This plate closes the underside of a welded aluminium robot hull and carries what stands in it; 30 are needed a year. Measured from the middle of its front edge, it meets a bow plate at 0, upright side walls at 198.65 mm left and right and a stern plate at 975 mm, with watertight joints all round. A control tray of 284 × 206 mm, centred 140 mm back, must pass down through it, and the cover below is held by M6 screws from underneath at x ±54 and ±162 on the lines 17 and 263 mm back, and at x ±162 on the line 140 mm back. A second tray stands on M5 rubber mounts at x ±132, 325 and 511 mm back, and two batteries rest on an area 276 mm wide and 229 mm long, centred 652 mm back, with 330 N. The hull works outdoors in rain and mud.

The plate has to weld well, keep water out and hold threads that are used from below. I take 5052-H32 sheet, 3.42 mm thick and laser cut, 397.3 × 975 mm, flat and without bends.

As a simple strip between the side walls, the battery area sees 165 N × 130 mm / 446 mm³ = 48 MPa at rest.

The opening is 294 × 216 mm with 10 mm corners, which leaves the tray 5 mm all round. A frame 32 mm wide remains at the front edge and about 52 mm at each side.

An M6 thread cut in this sheet would have barely three and a half turns. So the ten cover screws get 8.7 mm holes for self-clinching nuts, 15 mm outside the opening's edge. Four 5 mm holes take clinch studs for the rubber mounts. All these holes are drilled after the laser, because clinch hardware needs a true, clean hole.

The part in CadQuery (millimetres):

```python
"""Floor plate. The origin lies on the underside, 480 mm behind the middle of the front edge; y runs to the rear and z up."""

import cadquery as cq

STOUT = 6.35
CLINCH = {4: dict(hole=5.4, d=7.9, high=2), 6: dict(hole=8.7, d=11, high=4)}  # self-clinching nuts
HULL_HALF = 205
HULL_TOP = 330
HULL_FLOOR = 85
NOSE = -572
TAIL = 598
HULL_WALL, FLOOR_THICK = STOUT, 3.42
HULL_IN = HULL_HALF - HULL_WALL
BOW = [(-355, HULL_TOP), (-383, HULL_TOP), (NOSE, 245), (NOSE, 116), (-515, HULL_FLOOR), (-480, HULL_FLOOR)]
STERN = [(495, HULL_FLOOR), (530, HULL_FLOOR), (TAIL, 130), (TAIL, 296), (574, HULL_TOP), (544, HULL_TOP)]
TRAY = dict(wide=284, long=206, logic_y=-340, power_y=-62, feet=[(x, y) for x in (-132, 132) for y in (-93, 93)])
BELLY = dict(opening=(294, 216), cover=(350, 272), screws=[(x, y) for x in (-162, -54, 54, 162) for y in (-123, 123)] + [(-162, 0), (162, 0)])

opening = (
    cq.Workplane("XY", origin=(0, TRAY["logic_y"], 0))
    .rect(*BELLY["opening"])
    .extrude(FLOOR_THICK)
    .edges("|Z")
    .fillet(10)
)

result = (
    cq.Workplane("XY", origin=(0, BOW[-1][0], 0))
    .box(2 * HULL_IN, STERN[0][0] - BOW[-1][0], FLOOR_THICK, centered=(True, False, False))
    .cut(opening)
    .faces(">Z")
    .workplane(origin=(0, TRAY["logic_y"], 0))
    .pushPoints(BELLY["screws"])
    .hole(CLINCH[6]["hole"])
    .faces(">Z")
    .workplane(origin=(0, TRAY["power_y"], 0))
    .pushPoints(TRAY["feet"])
    .hole(5)
)
```
